Where a drone's centre fuselage meets its tail boom, four thin shells butt together, two from the front and two from the rear. One internal part has to join them and hold the boom's tube in the middle.

Datum: y aft from the nose tip, z up from the shells' side seam; mm.

- The shells butt at y 2900. Their inner faces taper smoothly, from half width 122, height 167 and depth 135 at y 2600 to 94, 119 and 113 at y 3000.
- A carbon tube, 40 outside, runs through at x 0, z -4 and is bonded in. Its front end is held at y 2460. The part is slid on from the rear.
- A 4 mm cable passes at x 0, z -38.
- Tail load: 200 N up or down, 2 m behind the joint, shared by tube and shells.
- As light as practical; 10 a year.

All four shells need a surface to lap on, and that surface tapers. I make a hoop 34 mm wide that follows the taper, so each pair gets a 17 mm lap. Its wall is 3.5 mm. A plywood frame would offer only its edge. Printed in PA12, the tapered hoop and the tube's seat come out as one piece, which suits ten a year.

A 3 mm web in the middle of the hoop ties it to a hub with a 3 mm wall. The hub is 24 mm long. If the tube took the whole tail load, it would lever on the hub with 200 × 2,440 / 440 = 1,110 N. That is 1,110 / (40 × 24) = 1.2 MPa on the bore, which PA12 bears easily. The bore is 40.2 mm, for sliding on and for glue.

Four large holes lighten the web, 64 mm above the tube and 44 mm below and at both sides. What stays are broad spokes between hub and hoop. A 10 mm hole passes the cable.

The part in CadQuery (millimetres):

```python
"""Boom frame."""

import math
import cadquery as cq

SIDES = (1, -1)
SEAM = 0.09  # half the bond line between two shells
BOND = 0.12  # bond line round frames, ribs and blocks
HULL = [  # inside the shell: y, half width, height, depth
    (100, 39, 37, 40), (140, 50, 52, 50), (280, 83, 99, 79), (450, 115, 149, 99), (700, 145, 201, 119), (1000, 162, 239, 134),
    (1400, 169, 261, 144), (1800, 165, 250, 149), (2200, 149, 213, 147), (2600, 122, 167, 135), (3000, 94, 119, 113),
    (3400, 71, 84, 93), (3800, 55, 63, 75), (4300, 43, 49, 57), (4800, 32, 33, 41), (5230, 11, 11, 12)]
FULLNESS, DRAFT = 0.58, 0.05
BOOM_Y = 2900
BOOM_TUBE = (-4, 40, 37, 2458, 4870)  # z, outside, inside, from, to
TAIL_LOOM_Z = -38
TUBE_SEAT = (0, BOOM_TUBE[0], BOOM_TUBE[1] + 0.2)
SPLICE_L, SPLICE_WALL, SPLICE_WEB = 34, 3.5, 3

hull_curve = cq.Edge.makeSpline([cq.Vector(*row[1:]) for row in HULL], parameters=[row[0] for row in HULL])


def station(y, out=0.0):
    """Half width, height and depth at y, so far outside the shell's inner face."""
    here, ahead, behind = (hull_curve.positionAt(y + step, mode="parameter").toTuple() for step in (0, -0.5, 0.5))
    return [size + out * math.hypot(1, b - a) for size, a, b in zip(here, ahead, behind)]


def quarter(wide, high):
    return [(wide, 0), (wide - math.copysign(DRAFT * FULLNESS * high, wide), FULLNESS * high), (FULLNESS * wide, high), (0, high)]


def section(y, out):
    wide, high, deep = station(y, out)
    return cq.Wire.assembleEdges([
        cq.Edge.makeBezier([cq.Vector(x, y, z) for x, z in quarter(side * wide, tall)])
        for tall in (high, -deep) for side in SIDES])


def hull(front, rear, out=0.0, count=6):
    wires = [section(front + (rear - front) * k / count, out) for k in range(count + 1)]
    return cq.Workplane(obj=cq.Solid.makeLoft(wires))


def both_sides(holes):
    return sorted({(side * x, *rest) for x, *rest in holes for side in SIDES})


def bulkhead(front, web_y, web, holes):
    """A hoop that follows the hull's taper, with a web across it."""
    inside = hull(front - 2, front + SPLICE_L + 2, -SPLICE_WALL).cut(
        cq.Workplane("XY", origin=(0, web_y + web / 2, 0)).box(400, web, 400))
    hoop = hull(front, front + SPLICE_L, SEAM / 2 - BOND).cut(inside)
    for x, z, d in both_sides(holes):
        hoop = hoop.cut(cq.Workplane("XZ", origin=(x, web_y + web, z)).circle(d / 2).extrude(web))
    return hoop


hoop = bulkhead(BOOM_Y - SPLICE_L / 2, BOOM_Y - SPLICE_WEB / 2, SPLICE_WEB, [TUBE_SEAT, (0, TAIL_LOOM_Z, 10), (0, 72, 64), (0, -82, 44), (60, 0, 44)])

# the hub that the boom tube is bonded in
seat = cq.Workplane("XZ", origin=(0, BOOM_Y, BOOM_TUBE[0]))
hub = seat.circle(TUBE_SEAT[2] / 2 + SPLICE_WEB).extrude((SPLICE_L - 10) / 2, both=True)
bore = seat.circle(TUBE_SEAT[2] / 2).extrude(SPLICE_L / 2, both=True)

result = hoop.union(hub).cut(bore)
```
